At the tip of the manipulator's forearm, a vertical spindle carries the load. This piece holds its bearings. Heights are from the top of the brake disc below.

Two taper roller bearings, 45 × 75 × 20 mm, occupy 164 to 184 and 274 to 294 mm. A 55 × 75 × 8 mm shaft seal sits at 153 to 161 mm. The forearm, a tube 100 mm high and 60 mm wide, joins from the side between 188 and 288 mm. From below comes a brake-carrying sleeve, 100 mm outside, with a 91.5 mm socket 24 mm deep that ends at 150 mm; its four M6 screws enter radially at 137 mm. A dust cover needs three M5 holes on an 88 mm circle on top.

The spindle pulls down with 2 kN in the proof test. A hard push at the handles tilts it with 0.5 kN·m. 60 a year, indoors.

Bearings 110 mm apart turn the 0.5 kN·m tilt into 4.5 kN on each, which is little. What matters is that both seats share one axis after the forearm is welded on. So the housing is turned from thick S355 tube, and its seats are bored after welding.

It is 100 mm in diameter, which leaves 12.5 mm of wall round the cups. The seats are 74.975 mm, a press fit. Between them a shoulder with a 65 mm bore backs both cups, so the bearings spread their support outward and one nut on the spindle can set them. The lower seat runs on down to take the seal.

Below 150 mm the outside steps to a 91.4 mm spigot, 23 mm long, that centres the brake sleeve. Its wall is still 7 mm thick, enough for the four M6 threads. The three M5 holes on top are 10 mm deep.

The model, in CadQuery:

```python
"""Swivel housing."""

import math
import cadquery as cq

PITCH = {4: 0.7, 5: 0.8, 6: 1, 8: 1.25, 10: 1.5, 12: 1.75, 16: 2, 20: 2.5}
CORE = {4: 3.3, 5: 4.2, 6: 5, 8: 6.8, 10: 8.5, 12: 10.2, 16: 14}
DRILL_POINT = 118
SEAT_TIGHT = 0.025
SWIVEL = dict(cup=75, wide=20, od=100, low=164, high=294, foot=150, cap_pcd=88)
HOOD_TAP = 10
CARRIER_SEAT = 91.5
SPIGOT_L = 23
CARRIER_SCREW_Z = 137


def circle_points(radius, count, start=0):
    return [(radius * math.cos(a), radius * math.sin(a)) for a in (math.radians(start + 360 * k / count) for k in range(count))]


def drill_depth(size, thread):
    return math.ceil(thread + 2.5 * PITCH[size])


def turned(points):
    return cq.Workplane("XZ").polyline(points).close().revolve(360, (0, 0, 0), (0, 1, 0))


def blind_thread(size, depth):
    deep, r = drill_depth(size, depth), CORE[size] / 2
    tip = deep + r / math.tan(math.radians(DRILL_POINT / 2))
    return turned([(0, 0), (size / 2, 0), (size / 2, -depth), (r, -depth), (r, -deep), (0, -tip)])


def chamfered(profile):
    """A closed profile of (radius, height) points; a third number chamfers that corner."""
    points = []
    for before, here, after in zip(profile[-1:] + profile[:-1], profile, profile[1:] + profile[:1]):
        if len(here) == 2:
            points.append(here)
            continue
        for other in (before, after):
            share = here[2] / math.dist(here[:2], other[:2])
            points.append((here[0] + (other[0] - here[0]) * share, here[1] + (other[1] - here[1]) * share))
    return points


def housing_profile(j):
    """Two cups back to back against a middle shoulder; the seal sits in the lower mouth."""
    seat, web, r = (j["cup"] - SEAT_TIGHT) / 2, j["cup"] / 2 - 5, j["od"] / 2
    # a spigot for the brake carrier
    spigot, end = (CARRIER_SEAT - 0.1) / 2, j["foot"] - SPIGOT_L
    foot = [(seat, j["foot"] + 1), (seat + 1, j["foot"]), (seat + 1, end), (spigot, end, 1), (spigot, j["foot"]), (r, j["foot"], 0.5)]
    return [(web, j["low"] + j["wide"]), (seat, j["low"] + j["wide"]), *foot, (r, j["high"], 1), (seat, j["high"], 1), (seat, j["high"] - j["wide"]), (web, j["high"] - j["wide"])]


def hood_screws(j):
    return circle_points(j["cap_pcd"] / 2, 3, 60)


CARRIER_SCREWS = circle_points(1, 4, 45)
j = SWIVEL

body = turned(chamfered(housing_profile(j)))

hood_thread = blind_thread(5, HOOD_TAP)
for x, y in hood_screws(j):
    body = body.cut(hood_thread.translate((x, y, j["high"])))

for x, y in CARRIER_SCREWS:
    across = cq.Plane(origin=(0, 0, CARRIER_SCREW_Z), xDir=(0, 0, 1), normal=(x, y, 0))
    body = body.cut(cq.Workplane(across).circle(6 / 2).extrude(j["od"]))

result = body
```
